Each track of a small robot is driven by two toothed plates on one hub. This is the inner plate, 2,000 a year.

All radii are from the shaft axis. The plate slips over an 18 mm boss and lies against the hub's flange, held by three M3 screws on a 14 mm radius. The outer plate has a tooth in line with each of these screws, and the teeth of both plates must line up. The track has pins at 7.8 mm pitch, and 21 of them make a full turn, on a radius of 26.2 mm. Round each pin the links have a plastic knuckle of 1.7 mm radius, on which the teeth push, forwards and backwards. The teeth stand in windows 4.6 mm wide. A bar crosses each window, its underside at radius 28.0 mm.

The nearest axle's surface comes to within 29.4 mm. Stall torque is 0.45 N m; assume that this plate takes it alone. Expect grit.

At stall one tooth may carry 0.45 / 0.0262 = 17 N. Its root is 4 mm wide, and in 1.5 mm sheet the bending stress is only about 8 MPa. Wear and rust matter more than strength, so I choose 304 stainless, laser-cut and blackened. A plate 1.5 mm thick also leaves 3.1 mm of sideways room in the window.

The root circle has a radius of 24.4 mm, just inside the knuckles, which reach in to 24.5 mm. Between two knuckles there are 4.4 mm, and the tooth is about 3.5 mm wide there, so it enters freely.

The flanks lean only 8 degrees until radius 26.8 mm, past the pins, so that a loaded knuckle doesn't climb them. Above that they taper quickly to lead in. The tips end at 27.5 mm: 0.5 mm under the links' bars and 1.9 mm from the axle. The teeth are symmetrical, since they drive both ways. The bore is 18.2 mm, to centre on the boss.

CAD program (CadQuery, mm):

```python
"""Inner sprocket."""

import math
import cadquery as cq

M3_CLEAR = 3.4
STEEL = 1.5
TEETH, ROOT_R, TIP_R, TOOTH_BASE, TOOTH_TIP = 21, 24.4, 28.3, 4, 1.6
FLANK_R, FLANK_ANGLE = 26.8, 8  # the flanks are steep until past the pins, so that the knuckles don't climb them
SPROCKET_BOLT_R = 14
HUB_D = 18
INNER_TIP_R = 27.5
tip_r = INNER_TIP_R
bore = HUB_D + 0.2

foot = math.sqrt(ROOT_R ** 2 - (TOOTH_BASE / 2) ** 2)
flank = TOOTH_BASE - 2 * (FLANK_R - foot) * math.tan(math.radians(FLANK_ANGLE))
tip = flank - (flank - TOOTH_TIP) * (tip_r - FLANK_R) / (TIP_R - FLANK_R)
half = [(foot, TOOTH_BASE / 2), (FLANK_R, flank / 2), (tip_r, tip / 2)]
tooth = [(x, -y) for x, y in half] + half[::-1]


def turned(point, pitches):
    """The point, turned about the centre by a number of tooth pitches."""
    x, y = point
    a = 2 * math.pi * pitches / TEETH
    return x * math.cos(a) - y * math.sin(a), x * math.sin(a) + y * math.cos(a)


outline = cq.Workplane("XY").moveTo(*tooth[0])
for i in range(TEETH):
    for point in tooth[1:]:
        outline = outline.lineTo(*turned(point, i))
    outline = outline.threePointArc(turned((ROOT_R, 0), i + 0.5), turned(tooth[0], (i + 1) % TEETH))

plate = (
    outline.close()
    .extrude(STEEL)
    .faces(">Z").workplane(origin=(0, 0, 0))
    .hole(bore)
    .faces(">Z").workplane(origin=(0, 0, 0))
    .polarArray(SPROCKET_BOLT_R, 0, 360, 3)
    .hole(M3_CLEAR)
)

result = plate
```
